This piece joins a robot's tubular bumper to the rubber mounts behind it. The bumper is a mild steel tube, 25 mm outside with a 1.5 mm wall, and has a 16 mm hole through its rear wall at each mount.

Measure from the tube's axis, rearward along the hole. The mount's steel plate, 24.4 mm across, seats at 16.5 mm, and its M6 stud reaches 18 mm forward from there. The plate must not touch the tube. Forward of the axis, the tube's hollow leaves 11 mm.

The robot must take 500 N on the bumper. If that lands on the tube's very end, the nearer mount is pushed with 1.1 kN and the farther one pulled with 0.6 kN. Each robot has four of these, so we need 600 a year. The joint is never undone on the tube's side.

A 1.5 mm wall is too thin for an M6 thread, so a solid boss brings the thread and a square seat. It is mild steel S235 like the tube, because the two are welded and then powder coated together.

It is turned from bar, 16 mm in diameter to fill the hole, and 16.5 mm long. The inner end lies on the tube's axis. The outer end stands 4 mm proud of the tube, which leaves room for the weld and keeps the mount's plate off it.

The M6 thread goes right through. The stud is 1.5 mm longer than the boss and comes out into the hollow instead of bottoming before the plate is tight.

Both ends have 0.5 mm chamfers. The seat is then a ring of 15 by 6 mm, 148 mm², and 1.1 kN presses on it with 7.4 MPa.

The model, in CadQuery:

```python
"""Bumper boss. Welded into the tube; z = 0 lies on the tube's middle."""

import cadquery as cq

LEAD_IN = 0.5
ROD_D = 16
TUBE_BOSS_L = 16.5

bush = (
    cq.Workplane("XY")
    .circle(ROD_D / 2)
    .extrude(TUBE_BOSS_L)
    .edges("%CIRCLE")
    .chamfer(LEAD_IN)
    .faces(">Z")
    .workplane(origin=(0, 0, TUBE_BOSS_L))
    .hole(6)
)

result = bush
```
